- Holds the safety sensor that tells a stacker its mast is down, so that it may travel fast.
- Datum: the front face of the mast's moving tie is x = 0, forward positive; heights are from the floor.
- Sensor: M12 x 1 barrel with a 16 mm lock nut. Its face is 17 mm behind the nut's seat, and its range is 4 mm.
- The sensor's axis must lie 190 mm high and point back at the tie, with a gap of about 2.5 mm that can be set.
- Floor of the space: a welded steel plate with its top at 100 mm, from x = 2 to 90.
- With the mast down, the tie stands from 90 to 180 mm high, and a tab on it, 40 mm wide and flush with its front face, reaches up to 205 mm in front of the sensor.
- The tie rises and falls past the sensor and must never touch anything.
- A cable may pull with 20 N. The gap may change by 0.1 mm at most.
- 200 a year.

The sensor needs a firm stand 90 mm above the steel plate and a way to set its gap. A single upright tab gives both: 32 mm wide, 106 high and 8 thick, welded to the plate by its lower edge.

The hole is tapped M12 x 1 rather than drilled clear. One turn of the barrel moves the face by 1 mm, and one nut locks it. Eight threads in the 8 mm thickness hold it square to the tie.

With the nut's seat at x = 19.5, the sensor's face lies at 2.5 and the tab's back at 11.5, well clear of the moving tie. Under a 20 N pull the tab bends 20 x 90³ / (3 x 210,000 x 1,365) = 0.02 mm.

It is laser-cut from S355, with the top corners rounded to 8 mm, and coated with the frame.

The model, in CadQuery:

```python
"""Switch post. The origin is on the sensor's axis at the nut's seat, which is x = 19.5 and 190 high in the brief; here y points up and z forward."""

import cadquery as cq

FOOT_PLATE_Z = 80
HEAVY = 20
LOWER_TIE_Z = (90, 180)
FOOT_Z = FOOT_PLATE_Z + HEAVY
CREEP_LIFT, SWITCH_Y, SWITCH_GAP = 100, -200, 2.5  # the lower tie leaves the mast switch with the forks 290 high
SENSOR_REACH = 17
TAB_T = 8
MAST_SWITCH = (SWITCH_GAP + SENSOR_REACH, SWITCH_Y, LOWER_TIE_Z[0] + CREEP_LIFT)

bottom = FOOT_Z - MAST_SWITCH[2]

result = (
    cq.Workplane("XY")
    .moveTo(0, (16 + bottom) / 2)
    .rect(2 * 16, 16 - bottom)
    .extrude(-TAB_T)
    .edges("|Z")
    .edges(">Y")
    .fillet(8)
    .faces(">Z")
    .workplane(origin=(0, 0, 0))
    .hole(12)
)
```
